- Two upright plates hold the lift's reducer between them in a robot's welded frame; design one that fits both sides.
- It stands on the floor plate, between two cross walls 355 mm apart, and is fixed to all three.
- The lift's shaft crosses it 131 mm above the floor plate and 140 mm behind the front wall.
- Inside is the reducer's side face, 56 mm from the robot's middle, with a shim of nominally 0.6 mm, chosen to suit the welded gap. Outside is a bearing housing with a 112 mm flange. Its 60 mm spigot passes through the plate and centres in the reducer.
- Four M8 screws on a 95 mm circle, at 45° to the vertical, clamp housing, plate and reducer with about 15 kN each.
- Load: up to 5 kN vertically at the shaft, when the pallet's load stands to one side, and half of the reducer's 165 N m.
- Other motors end 69 mm from the robot's middle.
- Expect about 1 mm of error in the frame after welding.

The spigot must find its centre in the reducer, not in a plate that welding has moved. So the shaft hole is 62 mm, 1 mm clear all round, and the screw holes are 11 mm, 1.5 mm clear.

With that play, friction carries the load: 4 x 15 kN x 0.15 = 9 kN on one face, against 5 kN and 83 N m / 0.0475 m = 1.7 kN from the torque. The seats of shim and housing are therefore kept free of powder.

The plate is laser-cut from 6.35 mm S235, 355 mm long and 198 mm high. Its outer face lies at 63 mm, 6 mm from the neighbouring motors. Both cut-outs and outline come from one flat cut, with no bends, and the plate can face either way, so one piece serves left and right.

A 90 x 110 mm window behind the shaft takes off about half a kilogram. Its corners have a 25 mm radius.

CAD program (OpenSCAD, mm):

```openscad
// Lift cheek, about its own middle plane (x = 0).
//
// y runs to the rear from the shaft's axis; z runs up from the ground, 42 mm below the top of the floor plate.

$fn = 96;

DECK_T = 2.28;
PLATE_T = 3.04;
CHEEK_T = 6.35;
PAD_T = 9.53;
CLEAR_10 = 11;  // clearance hole, ISO 273 medium
FLOOR_Z = 42;
FRONT_Y = -140;
REAR_Y = 215;
CHEEK_TOP = 240;
DECK_TOP = 355;
THROW = 30;
ROD_L = 177;
PIVOT_H = 20;
HIGH_PIVOT = DECK_TOP - DECK_T - PLATE_T - PIVOT_H;
ROD_TOP = HIGH_PIVOT - PAD_T;
CRANK_Z = ROD_TOP - ROD_L + THROW;
HOUSING_PCD = 95;
CHEEK_HOLE = 62;

// Children spaced evenly on a bolt circle.
module around(circle, count, first = 45) {
    for (k = [0 : count - 1])
        rotate(first + k * 360 / count)
            translate([circle / 2, 0])
                children();
}

module rounded_rectangle(size, r) {
    offset(r = r)
        square([size[0] - 2 * r, size[1] - 2 * r], center = true);
}

rotate([90, 0, 90])
    linear_extrude(height = CHEEK_T, center = true)
        difference() {
            translate([FRONT_Y, FLOOR_Z])
                square([REAR_Y - FRONT_Y, CHEEK_TOP - FLOOR_Z]);
            translate([0, CRANK_Z]) {
                circle(d = CHEEK_HOLE);
                around(HOUSING_PCD, 4)
                    circle(d = CLEAR_10);
            }
            translate([135, (FLOOR_Z + CHEEK_TOP) / 2])
                rounded_rectangle([90, 110], 25);
        }
```
